Design the link between a microphone cage and its tilt joint. The datum is the cage's centre.

The cage has two flat rings, 42.8 to 50 mm in radius and 6.8 high, with a 13.7 mm gap that your part keeps at the rear. M2 screws come through each ring at a radius of 46 mm, 10.5 degrees either side of the rear, and reach 3.5 mm into the gap. Keep the space inside the rings free.

The pivot is a horizontal M5 bolt 67 mm behind the datum, in a fork 10.2 mm wide. Rubber washers, 17 mm across and 1 thick, go on each side of your part, and the stack should be 0.1 mm under the fork. Each washer has six notches in its rim, 3 mm wide and 1.5 deep, and must turn with your part. The clamp presses with 400 N. A push puts 2.3 N m on the pivot. The mount must stay light. 200,000 a year.

Light, stiff and full of detail: that points to an aluminium A380 die casting, parted on its middle plane, with two slides for the hub. The M2 holes are drilled and tapped afterwards from both ends, 5 mm deep for 3.5 mm of screw.

A curved wall, 2.2 mm thick and 13.7 high, stands between the rings, with thicker columns for the screws. From it a tongue 9.5 mm wide runs back to a round hub of 9.7 mm radius. Between wall and hub it is hollowed from above and below. Two side webs about 2 mm thick remain. Between the rings, where they are lowest at 13.7 mm, 2.3 N m would stress them by only about 18 MPa.

Each side of the hub has a seat 0.7 mm deep, so tongue and washers measure 9.5 − 1.4 + 2 = 10.1 mm. The washers stand 0.3 mm proud, and the fork presses on them alone. Six ribs in each seat fill the notches, slightly tight at the root so that the washer stays on during assembly.

The part in FreeCAD (millimetres):

```python
"""Bracket. The rear wall of the cage, with the tongue of the tilt joint; z = 0 is the middle of the cage."""

import math

import FreeCAD as App
import Part
from FreeCAD import Vector

base_d = 100
arm_y = 67
bolt_hole = 5.3
washer_d = 17
washer_seat = 0.7
rib_count, rib_w, rib_l, rib_h, rib_r, rib_draft = 6, 3, 1.5, 0.5, 0.5, 10  # they key a washer to the tongue
press = 0.05  # a side, on the ribs in their notches
ring_outer = (50, 48.9)
ring_inner = (42.8, 42)
ring_h = 6.8
ring_gap = 13.7
screw_r, bracket_screw_angle = 46, 10.5
screw_d = 2
core_d = 1.6
tap_depth = 5
bracket_angle, bracket_end_d, bracket_draft = 21, 6, 2
bracket_t, hub_core_d, hub_web = 2.2, 8.8, 3.5
tongue_w, hub_r, web_t = 9.5, 9.7, 2

O, X, Y, Z = Vector(0, 0, 0), Vector(1, 0, 0), Vector(0, 1, 0), Vector(0, 0, 1)


def polar(r, angle):
    """The place at radius r, turned counterclockwise from +Y."""
    a = math.radians(angle)
    return Vector(-r * math.sin(a), r * math.cos(a), 0)


bracket_places = [polar(screw_r, a) for a in (-bracket_screw_angle, bracket_screw_angle)]


def turned(*points):
    """A solid of revolution about Z from its (radius, height) outline."""
    outline = [Vector(r, 0, z) for r, z in points]
    return Part.Face(Part.makePolygon(outline + outline[:1])).revolve(O, Z, 360)


def on_circle(centre, r, angle):
    """The point of a level circle at an angle from +X."""
    a = math.radians(angle)
    return centre + Vector(r * math.cos(a), r * math.sin(a), 0)


def tapered(arcs, height, taper):
    """A solid on z = 0 with drafted sides.

    Its outline runs counterclockwise through arcs (centre, radius, start, sweep), with lines across the gaps.
    A negative sweep is a hollow arc; with no radius it is a sharp inner corner, which opens into a cone.
    """
    inset = height * math.tan(math.radians(taper))
    lift = Vector(0, 0, height)
    sides, ends, floor_arcs, top_arcs = [], [], [], []
    for centre, r, start, sweep in arcs:
        r_top = r - inset if sweep > 0 else r + inset
        low, high = min(start, start + sweep), max(start, start + sweep)
        slope = Part.makeLine(on_circle(centre, r, low), on_circle(centre + lift, r_top, low))
        sides.append(slope.revolve(centre, Z, high - low))
        ends.append([(on_circle(centre, r, a), on_circle(centre + lift, r_top, a)) for a in (start, start + sweep)])
        floor_arcs.append([Part.makeCircle(r, centre, Z, low, high)] if r > 0 else [])
        top_arcs.append([Part.makeCircle(r_top, centre + lift, Z, low, high)])
    floor, top = [], []
    for i in range(len(arcs)):
        (a, a_top), (b, b_top) = ends[i - 1][1], ends[i][0]
        if (b - a).Length > 1e-6:
            sides.append(Part.Face(Part.makePolygon([a, b, b_top, a_top, a])))
            floor.append(Part.makeLine(a, b))
            top.append(Part.makeLine(a_top, b_top))
        floor += floor_arcs[i]
        top += top_arcs[i]
    caps = [Part.Face(Part.Wire(edges)) for edges in (floor, top)]
    return Part.Solid(Part.Shell(sides + caps))


def rounded_rect(length, width, r):
    """The corner arcs of a rectangle about the origin."""
    x, y = length / 2 - r, width / 2 - r
    return [
        (Vector(x, y, 0), r, 0, 90),
        (Vector(-x, y, 0), r, 90, 90),
        (Vector(-x, -y, 0), r, 180, 90),
        (Vector(x, -y, 0), r, 270, 90),
    ]


def tongue_cut():
    """Right through the tongue, alike on both sides: bolt hole, a cored hollow and the washer's seat round it"""
    seat, web, bolt, core, rim = tongue_w / 2 - washer_seat, hub_web / 2, bolt_hole / 2, hub_core_d / 2, washer_d / 2 + 0.2
    side = [(bolt + 0.1, web), (core - 0.25, web), (core, seat), (rim, seat), (rim + 1, seat + tongue_w),
            (0, seat + tongue_w)]
    cut = turned(*[(r, -z) for r, z in reversed(side)], (bolt, 0), *side)
    floor_edges = [e for e in cut.Edges if isinstance(e.Curve, Part.Circle) and abs(e.Curve.Radius - core + 0.25) < 1e-6]
    cut = cut.makeFillet(0.8, floor_edges)  # round the floor of the hollow
    # its root is a little tight in the notch, to keep the washer on for assembly
    outline = rounded_rect(2 * rib_l, rib_w + 2 * press, rib_r)
    rib = tapered(outline, rib_h, rib_draft).translated(Vector(rim, 0, seat))
    for n in range(rib_count):
        for one in (rib, rib.rotated(O, X, 180)):
            cut = cut.cut(one.rotated(O, Z, 90 + 360 * n / rib_count))
    return cut.rotated(O, Y, 90).translated(Vector(0, arm_y, 0))


def crossing(a, r_a, b, r_b):
    """Where the circles about a and b cross, on the right hand from a to b."""
    way = b - a
    d = way.Length
    along = (d**2 + r_a**2 - r_b**2) / (2 * d)
    across = math.sqrt(r_a**2 - along**2)
    way.normalize()
    return a + way * along + Vector(way.y, -way.x, 0) * across


def touching(circles):
    """The arcs of an outline along touching circles (centre, radius), by turns round and hollow."""
    arcs = []
    for i, (centre, r) in enumerate(circles):
        before = circles[i - 1][0] - centre
        after = circles[(i + 1) % len(circles)][0] - centre
        start = math.degrees(math.atan2(before.y, before.x))
        end = math.degrees(math.atan2(after.y, after.x))
        sweep = (end - start) % 360 if i % 2 == 0 else -((start - end) % 360)
        arcs.append((centre, r, start, sweep))
    return arcs


tapped = True

wall_r, hollow_y = ring_inner[0] + bracket_t / 2, ring_inner[0] + bracket_t + 1

# the seam of the hub faces the wall, inside the plate between the hollows
hub = Part.makeCylinder(hub_r, 2 * tongue_w, Vector(0, 0, -tongue_w))
hub = hub.rotated(O, Y, 90).rotated(O, X, -90).translated(Vector(0, arm_y, 0))

# between the two webs
hollow = tapered(rounded_rect(tongue_w - 2 * web_t - 0.8, arm_y - hollow_y, 1), hub_r, -2.5)
hollow = hollow.makeFillet(0.6, [e for e in hollow.Edges if all(abs(v.Z) < 1e-6 for v in e.Vertexes)])
hollow = hollow.translated(Vector(0, (hollow_y + arm_y) / 2, web_t / 2))

plate = Part.makeBox(2 * tongue_w, base_d, 2 * hub_r, Vector(-tongue_w, arm_y - base_d, -hub_r)).cut(hollow)

arm_h = hub_r + 1
arm_x, arm_l, lean = tongue_w / 2, base_d / 2, arm_h * math.tan(math.radians(1))
arm = Part.makeWedge(-arm_x, 0, -arm_l, lean - arm_l, lean - arm_x, arm_x, arm_h, arm_l, arm_l - lean, arm_x - lean)
arm = arm.rotated(O, X, 90).translated(Vector(0, wall_r + base_d / 2, 0))
bracket = arm.common(hub.fuse(plate))

ring_z = ring_gap / 2
bracket = bracket.cut(Part.makeCone(ring_outer[0] + 0.2, ring_outer[0] + 0.4, ring_h, Vector(0, 0, ring_z)))

# a round-ended wall along an arc, with a round post at each screw and at each end
end_r, wall_end_r, outer_r, fillet_r = bracket_end_d / 2, bracket_t / 2, wall_r + bracket_t / 2, 0.8
posts = [polar(screw_r, -bracket_angle)] + bracket_places + [polar(screw_r, bracket_angle)]
right, left = polar(wall_r, -bracket_angle), polar(wall_r, bracket_angle)
circles = [(right, wall_end_r), (crossing(right, wall_end_r, posts[0], end_r), 0)]
for a, b in zip(posts, posts[1:]):
    circles += [
        (a, end_r),
        (crossing(a, end_r + fillet_r, O, outer_r + fillet_r), fillet_r),
        (O, outer_r),
        (crossing(O, outer_r + fillet_r, b, end_r + fillet_r), fillet_r),
    ]
circles += [
    (posts[-1], end_r),
    (crossing(posts[-1], end_r, left, wall_end_r), 0),
    (left, wall_end_r),
    (O, wall_r - bracket_t / 2),
]
wall = tapered(touching(circles), ring_gap / 2, bracket_draft)
bracket = bracket.fuse(wall).removeSplitter()

bracket = bracket.cut(tongue_cut())

if tapped:
    for place in bracket_places:
        bracket = bracket.cut(Part.makeCylinder(core_d / 2, ring_z + 1, place - Z))
        bracket = bracket.cut(Part.makeCylinder(screw_d / 2, tap_depth, place + Vector(0, 0, ring_z - tap_depth)))

result = bracket.fuse(bracket.mirror(O, Z))
Part.show(result)
```
